Inside one arm of a robot's forked wrist, a spur pair carries the drive for the tool flange from one shaft to a parallel one, 104 mm away. You design the larger wheel. The pinion will follow your tooth size and width, and has to turn 1.6 times as fast.

The wheel runs in a round pocket 138 mm across. Measured from the pocket's floor, its shaft offers a seat of 20 mm diameter from 2 to 21.5 mm, with a 6 × 14 mm key. An M6 end screw with a thick washer holds the wheel on the shaft, against a spacer 25 mm across that ends at 2 mm.

Peak torque on the wheel is 30 N m, at up to about 2,000 rpm, both ways, in grease. Play here shows at the exhibit, so keep it small. 400 wheels a year.

104 mm and a ratio of 1.6 fix the pitch diameters at 128 and 80 mm. Module 2 gives whole numbers, 64 and 40 teeth, and a wheel 132 mm over its tips, 3 mm clear of the pocket. Module 4 would also divide evenly, but leaves only 1 mm.

The load is light: 30 N m / 0.064 m = 470 N, which bends the teeth with about 30 MPa. The shaft sets the width. At 20 mm the wheel ends half a millimetre past the shaft, so the screw clamps the wheel, and the 14 mm key lies wholly inside it.

I keep it a plain disc. It is turned from 16MnCr5, hobbed and case-hardened, and its bore is ground. At 2,000 rpm the teeth run at 13 m/s, so the flanks are ground too. That also holds each gear's share of the backlash to 0.06 mm.

CAD program (build123d, mm):

```python
"""Cross wheel. z = 0 is its outer face, under the end washer and 22 mm from the pocket's floor; z runs toward that floor."""

import math
from collections import namedtuple
from types import SimpleNamespace as Sizes
from build123d import *

STOCK = 3  # machining stock on castings
LEAD = 0.5  # lead-in chamfer
GRIP, FLOAT = 0.012, 0.03  # on a bearing's shaft (k5) and off its housing (N7); on a housing in which the ring slides or is bonded (G7)
PITCH = {3: 0.5, 4: 0.7, 5: 0.8, 6: 1, 8: 1.25, 10: 1.5, 12: 1.75, 16: 2, 20: 2.5}
CLEAR = {3: 3.4, 4: 4.5, 5: 5.5, 6: 6.6, 8: 9, 10: 11, 12: 13.5, 16: 17.5, 20: 22}
KEY = {4: (4, 2), 5: (5, 3), 6: (6, 3.5), 8: (7, 4)}  # DIN 6885, by width: height, depth in the shaft; the tubes' 4 mm keys lie half in the hub
M40 = Sizes(d=40, pitch=1.5, flange=(40, 60, 4), fixing=(30, 50), screw=(4, 10), rise=36, bore=32, hole=12, lead=3.8, cable=12)
M23 = Sizes(d=23, pitch=1, flange=(26, 40, 3), fixing=(18, 32), screw=(3, 8), rise=26, bore=17, hole=8, lead=2.4, cable=9)
LARGE = Sizes(name="Large", square=180, pilot=114.3, pcd=200, screw=12, screw_l=40, flange=22, frame=148, shield=164, brake=200, flats=174, stator=155, rotor=104,
              core=45, front=6207, rear=6205, seal=52, tie=8, tie_r=86, tie_l=160, brake_d=128, brake_screw=6, hub=20, hub_key=6, can=157, cap=84,
              shaft=28, shoulder=12, seat=40, key=(8, 32), end_screw=8, shrink=0.18, power=M40, wave=(43.5, 51.6, 0.6, 2.4), preload=100,
              retainer=(64, 86, 98), retainer_screw=(5, 16), circlip=(1.5, 33, 1.6, 5.6, 3.9, 5))  # 3.7 kW, 23.6 N m: 15.4 kPa in an air gap 90 long
SMALL = Sizes(name="Small", square=130, pilot=110, pcd=145, screw=8, screw_l=35, flange=20, frame=142, shield=154, brake=185, flats=126, stator=108, rotor=66,
              core=32, front=6205, rear=6003, seal=40, tie=6, tie_r=61.5, tie_l=150, brake_d=87, brake_screw=5, hub=15, hub_key=5, can=110, cap=70,
              shaft=20, shoulder=28, seat=55, key=(6, 45), end_screw=6, shrink=0.13, power=M23, wave=(29, 34.6, 0.4, 1.7), preload=60,
              retainer=(46, 60, 70), retainer_screw=(3, 10), circlip=(1.2, 23.9, 1.3, 4.4, 3, 4))  # 1.3 kW, 8.3 N m
SWING_PINION, SWING_WHEEL, WRIST_PINION, WRIST_WHEEL, CROSS_WHEEL, CROSS_PINION = (3, 24), (3, 96), (2, 36), (2, 58), (2, 64), (2, 40)
BEVEL_MODULE = 3
BACKLASH = 0.06
GEAR_W = 16
SHAFTS = dict(twist=Sizes(d=16, bore=0, seat=15, z=(205, 234, 1470, 1494), key=5, keys=[(14, 226), (18, 1483)]),
              bend=Sizes(d=25, bore=18, seat=24, z=(238, 254, 1429, 1468), key=4, keys=[(14, 246), (32, 1450)]),
              roll=Sizes(d=35, bore=28, seat=34, z=(269, 314, 1270, 1310), key=4, keys=[(25, 286), (25, 1294)]))
BEND_SEAT, ROLL_SEAT = SHAFTS["bend"].seat, SHAFTS["roll"].seat
SHANK_END = -158
WAY = {"+X": (1, 0, 0), "-X": (-1, 0, 0), "+Y": (0, 1, 0), "-Y": (0, -1, 0), "+Z": (0, 0, 1), "-Z": (0, 0, -1)}
CUT = Mode.SUBTRACT


def facing(up, at=(0, 0, 0)):
    """A plane through a point, with its z along one of the six ways."""
    return Plane(tuple(at), (0, 1, 0) if "X" in up else (1, 0, 0), WAY[up])


def polar(r, angle):
    return r * math.cos(math.radians(angle)), r * math.sin(math.radians(angle))


def circle_of(place, pcd, angles, z=0):
    """The points of a bolt circle."""
    return [(place * Pos(*polar(pcd / 2, a), z)).position for a in angles]


def oblong(x0, x1, y0, y1, r=0):
    return [(x0, y0, r), (x1, y0, r), (x1, y1, r), (x0, y1, r)]


def outline(points):
    """A sketch through corners (x, y) or (x, y, radius)."""
    if sum(a[0] * b[1] - a[1] * b[0] for a, b in zip(points, [*points[1:], points[0]])) < 0:
        points = points[::-1]
    corners = []
    for k, p in enumerate(points):
        here, r = Vector(*p[:2]), p[2] if len(p) > 2 else 0
        if not r:
            corners.append([here])
            continue
        u, v = ((Vector(*points[j % len(points)][:2]) - here).normalized() for j in (k - 1, k + 1))
        half = math.acos(u.dot(v)) / 2
        corners.append([here + u * (r / math.tan(half)), here + (u + v).normalized() * (r / math.sin(half) - r), here + v * (r / math.tan(half))])
    edges = []
    for a, b in zip(corners, corners[1:] + corners[:1]):
        edges += [Edge.make_three_point_arc(*a)] if len(a) == 3 else []
        edges += [Edge.make_line(a[-1], b[0])] if (a[-1] - b[0]).length > 1e-6 else []
    return Face(Wire(edges))


def prism(points, z0, z1, plane=Plane.XY, draft=0, mode=Mode.ADD):
    """Extrudes an outline from z0 to z1 of a plane; with draft it narrows toward z1."""
    face = plane.offset(z0) * outline(points)
    return extrude(face if z1 > z0 else -face, abs(z1 - z0), taper=draft, mode=mode)


def spun(profile, plane=Plane.XY, mode=Mode.ADD):
    """Revolves a profile of (radius, z) about a plane's z."""
    return revolve(plane * (Plane.XZ * outline(profile)), Axis(plane.origin, plane.z_dir), mode=mode)


def steps(z, *lengths):
    """One side of a turned profile: from z, each (diameter, up to z)."""
    points = []
    for d, to in lengths:
        points += [(d / 2, z), (d / 2, to)]
        z = to
    return points


def profile(outside, inside=None, lead=LEAD):
    """A closed turned profile, with a lead-in on each square outer edge."""
    loop = outside + (inside or [(0, outside[0][1]), (0, outside[-1][1])])[::-1]
    points = []
    for k, p in enumerate(loop):
        u, v = (Vector(*loop[j % len(loop)]) - Vector(*p) for j in (k - 1, k + 1))
        if p[0] and abs(u.dot(v)) < 1e-6 and v.cross(u).Z > 0 and min(u.length, v.length) > 2.2 * lead:
            points += [tuple(Vector(*p) + w.normalized() * lead)[:2] for w in (u, v)]
        else:
            points.append(p)
    return points


def ring(bore, d, z0, z1, lead=0.3):
    return profile(steps(z0, (d, z1)), steps(z0, (bore, z1)), lead)


Flat = namedtuple("Flat", "name up at size stock", defaults=[STOCK])  # a face, size about at
Seat = namedtuple("Seat", "name up at d height rough fit boss", defaults=[0, False, 0])  # at: its floor; rough: the hole before; boss: a spigot that stays
Holes = namedtuple("Holes", "name up at d depth kind above", defaults=["drill", 0])  # kind: drill, tap, ream, spot or sink; above: metal over the mouth
Slot = namedtuple("Slot", "name up at to width depth")  # a keyway with round ends


def thread(size):
    """Diameter and pitch of a thread that is given by its diameter, or by both."""
    return size if isinstance(size, tuple) else (size, PITCH[size])


def drilled(holes):
    """Diameter and full depth of the drill that comes first."""
    if holes.kind == "tap":
        d, pitch = thread(holes.d)
        return round(d - pitch + 0.01, 1), holes.depth + 2.5 * pitch
    return (holes.d - (0.2 if holes.d <= 13 else 0.5), holes.depth + 2) if holes.kind == "ream" else (holes.d, holes.depth)


def cutters(f):
    """What a feature takes away."""
    def round_(points, at):
        return facing(f.up, at) * Solid.revolve(Plane.XZ * outline(points), 360, Axis.Z)

    if isinstance(f, Flat):
        return [facing(f.up, f.at) * Solid.make_box(*f.size, f.stock + 1, Plane((-f.size[0] / 2, -f.size[1] / 2, 0)))]
    if isinstance(f, Seat):
        r, h, b = f.d / 2, f.height, f.boss / 2
        wall = [(r, h - LEAD), (r + LEAD, h), (r + LEAD, h + 0.2)] if f.fit and not b else [(r, h + 0.2)]
        middle = [(b - LEAD - 0.2, h + 0.2), (b, h - LEAD)] if b else [(0, h + 0.2)]
        return [round_([(b, 0), (r, 0), *wall, *middle], f.at)]
    if isinstance(f, Slot):
        a, b = Vector(f.at), Vector(f.to)
        half = ((b - a).length + f.width) / 2
        face = Plane((a + b) / 2, b - a, WAY[f.up]) * outline(oblong(-half, half, -f.width / 2, f.width / 2, f.width / 2))
        return [Solid.extrude(face.moved(Pos(Vector(WAY[f.up]))), Vector(WAY[f.up]) * -(f.depth + 1))]
    d, depth = drilled(f)
    r, top = (thread(f.d)[0] if f.kind == "tap" else f.d) / 2, f.above + 0.2
    neck = [(r, -f.depth), (d / 2, -f.depth)] if depth > f.depth else []
    tip = 0 if f.kind == "spot" else d / 2 * math.tan(math.radians(31 if f.kind == "sink" else 20))
    return [round_([(0, top), (r, top), *neck, (d / 2, -depth), (0, -depth - tip)], at) for at in f.at]


def machine(features):
    for feature in features:
        add(cutters(feature), mode=CUT, clean=False)


def keyway_top(bore, width):
    return bore / 2 + KEY[width][0] - KEY[width][1] + 0.3


def keyway(bore, width, z0, z1):
    """Cuts a hub's keyway, on its +x side."""
    prism(oblong(0, keyway_top(bore, width), -width / 2, width / 2), z0, z1, mode=CUT)


def involute(angle):
    return math.tan(angle) - angle


def half_tooth(module, teeth, r):
    """Half the angle that a 20 degree involute tooth takes at radius r."""
    pitch_r, pressure = module * teeth / 2, math.radians(20)
    return (math.pi * module / 2 - BACKLASH) / (2 * pitch_r) + involute(pressure) - involute(math.acos(min(1, pitch_r * math.cos(pressure) / r)))


def tip_d(gear):
    return gear[0] * (gear[1] + 2)


def cut_teeth(gear, z0, z1):
    """Cuts spur teeth into a blank; one tooth stands on +x."""
    module, teeth = gear
    root, top = module * (teeth / 2 - 1.25), tip_d(gear) / 2 + 0.5
    foot = max(root, module * teeth / 2 * math.cos(math.radians(20)))
    radii = [root] * (foot > root) + [foot, (foot + top) / 2, top]
    a, b = ([polar(r, side * (180 / teeth - math.degrees(half_tooth(module, teeth, r)))) for r in radii] for side in (-1, 1))
    gap = Face(Wire([Edge.make_three_point_arc(*a[-3:]), Edge.make_line(a[-1], b[-1]), Edge.make_three_point_arc(*b[:-4:-1]),
                     *Wire.make_polygon(b[-3::-1] + a[:-2], close=False).edges()]))
    space = Solid.extrude(Pos(0, 0, z0 - 0.2) * gap, (0, 0, z1 - z0 + 0.4))
    add([Rot(0, 0, (k + 0.5) * 360 / teeth) * space for k in range(teeth)], mode=CUT, clean=False)


def on_cone(teeth, height, across=0):
    """A point at the large end of a mitre gear, above its pitch cone. The apex is the origin, and the gear lies below it."""
    r = BEVEL_MODULE * teeth / 2
    return Vector(r + height / math.sqrt(2), across, -r + height / math.sqrt(2))


def bevel_flank(teeth):
    """Height and half width of a stub tooth's gap at the large end, from root to tip."""
    virtual = teeth * math.sqrt(2)
    pitch_r, flank = BEVEL_MODULE * virtual / 2, []
    for share in (-0.6, -0.3, 0, 0.3, 0.6, 1):
        r = pitch_r + share * BEVEL_MODULE
        angle = math.pi / virtual - half_tooth(BEVEL_MODULE, virtual, r)
        flank.append((r * math.cos(angle) - pitch_r, r * math.sin(angle)))
    return [(-BEVEL_MODULE, flank[0][1] - 0.15), *flank]


def cut_bevel_teeth(gear):
    """Cuts straight bevel teeth; one gap lies on +x."""
    teeth, flank = gear[0], bevel_flank(gear[0])
    section = [on_cone(teeth, h, -w) for h, w in flank[::-1]] + [on_cone(teeth, h, w) for h, w in flank]
    space = Solid.make_loft([Wire.make_polygon([p * k for p in section]) for k in (0.55, 1.1)], ruled=True)
    add([Rot(0, 0, k * 360 / teeth) * space for k in range(teeth)], mode=CUT, clean=False)


SWING_WHEEL_Z, SWING_WHEEL_W = 147, 23
SWING_WHEEL_SCREWS = Holes("wheel screws", "+Z", circle_of(Pos(), 98, range(0, 360, 60), SWING_WHEEL_Z), 8, 15, "tap")
Wheel = namedtuple("Wheel", "gear teeth_z shape bore key cuts", defaults=[()])
PINION_L = SMALL.seat + 1
SWING_WHEEL_SEATS = [at - Vector(0, 0, SWING_WHEEL_Z - 13) for at in SWING_WHEEL_SCREWS.at]
WHEELS = {
    "swing_pinion": Wheel(SWING_PINION, (0, 26), profile(steps(0, (tip_d(SWING_PINION), 26), (50, LARGE.seat + 1)), steps(0, (LARGE.shaft, LARGE.seat + 1))), LARGE.shaft, 8),
    "swing_wheel": Wheel(SWING_WHEEL, (0, SWING_WHEEL_W), profile(steps(0, (tip_d(SWING_WHEEL), SWING_WHEEL_W)), steps(0, (80, 13), (250, SWING_WHEEL_W))), 80, 0,
                         [Holes("wheel screws", "+Z", SWING_WHEEL_SEATS, CLEAR[8], 14)]),
    "end_pinion": Wheel(WRIST_PINION, (0, GEAR_W + 1), profile(steps(0, (tip_d(WRIST_PINION), GEAR_W + 1), (36, PINION_L)), steps(0, (SMALL.shaft, PINION_L))), SMALL.shaft, 6),
    "middle_pinion": Wheel(WRIST_PINION, (19.5, 36.5), profile(steps(0, (36, 19.5), (tip_d(WRIST_PINION), 36.5), (36, PINION_L)), steps(0, (SMALL.shaft, PINION_L))), SMALL.shaft, 6),
    "twist_wheel": Wheel(WRIST_WHEEL, (0, GEAR_W), ring(15 - GRIP, tip_d(WRIST_WHEEL), 0, GEAR_W), 15 - GRIP, 5),
    "bend_wheel": Wheel(WRIST_WHEEL, (0, GEAR_W), ring(BEND_SEAT - GRIP, tip_d(WRIST_WHEEL), 0, GEAR_W), BEND_SEAT - GRIP, 4),
    "roll_wheel": Wheel(WRIST_WHEEL, (0, GEAR_W), profile(steps(0, (tip_d(WRIST_WHEEL), GEAR_W), (52, 32), (45 + GRIP, 56)), steps(0, (42 + FLOAT, 9.5), (ROLL_SEAT - GRIP, 56)), 0.3), ROLL_SEAT - GRIP, 4),
    "cross_wheel": Wheel(CROSS_WHEEL, (0, 20), ring(20, tip_d(CROSS_WHEEL), 0, 20, LEAD), 20, 6),
    "cross_pinion": Wheel(CROSS_PINION, (0, 20), ring(20, tip_d(CROSS_PINION), 0, 20, LEAD), 20, 6),
}
w = WHEELS["cross_wheel"]

with BuildPart() as p:
    spun(w.shape)
    if w.key:
        keyway(round(w.bore), w.key, SHANK_END, 100)
    machine(w.cuts)
    if w.teeth_z:
        cut_teeth(w.gear, *w.teeth_z)
    else:
        cut_bevel_teeth(w.gear)

result = p.part
```
